Design the support for an infrared distance sensor that stands upright on a robot's plate and looks sideways. Sizes are from the plate's top face, and inward from the plane of the sensor's back.

1. Plate: a 3.2 mm hole 7.7 mm inward, with an M3 nut fixed below.
2. Sensor: lower ear 1.5 mm thick, with a 3.2 mm hole at 7.8 mm height. The body is 13 mm wide and spans 11.5 to 41 mm in height. The upper ear stays free.
3. The sensor is fitted first; the assembly then goes on the plate from above.
4. A finger pushes with 20 N, in or out, 40 mm up.
5. One tool must free it.
6. The same part serves left and right.
7. Ten a year.

A slice of extruded 6063-T6 angle is nearly finished as it comes off the saw: 10 mm wide, 2 mm thick, with a 15 mm foot and a 40 mm leg. Two drilled holes complete it. Both lie on the middle of the width, so one part fits both sides.

The leg backs the middle 10 mm of the sensor's 13 mm wide body, up to its last millimetre of height, and the body is taped to it. An M3 screw and nut hold the lower ear. That screw's end comes 4.5 mm inward, and the foot screw's head reaches to 4.9 mm, so the head passes it with 0.4 mm to spare.

The finger is the weak case. Pushed inward, the foot bends at its hole: 20 × 39 / 4.53 = 172 MPa, about this alloy's minimum yield. The clamped screw head shares some of that, but I count no margin. A test must show whether it stays straight. If it bends, one screw frees it.

CAD program (CadQuery, mm):

```python
"""Ranger bracket."""

import cadquery as cq

CLEAR = {2: 2.2, 2.5: 2.7, 3: 3.2}
ANGLE_T = 2
BRACKET_HOLE_X = 36.8
RANGER_X = 44.5
RANGER_BRACKET_L, EAR_Z = 10, 7.8
RANGER_FOOT, RANGER_LEG = 15, 40


def turned(profile):
    """A closed outline in the XZ plane, from its (x, z) corners."""
    return cq.Workplane("XZ").polyline(profile).close()


def angle_section(wide, high):
    """Section of an angle with its heel on the y axis, legs along +x and +z."""
    return turned([(0, 0), (wide, 0), (wide, ANGLE_T), (ANGLE_T, ANGLE_T), (ANGLE_T, high), (0, high)])


result = (
    angle_section(RANGER_FOOT, RANGER_LEG)
    .extrude(RANGER_BRACKET_L / 2, both=True)
    .faces("<Z")
    .workplane(origin=(RANGER_X - BRACKET_HOLE_X, 0, 0))
    .hole(CLEAR[3])
    .faces("<X")
    .workplane(origin=(0, 0, EAR_Z))
    .hole(CLEAR[3])
)
```
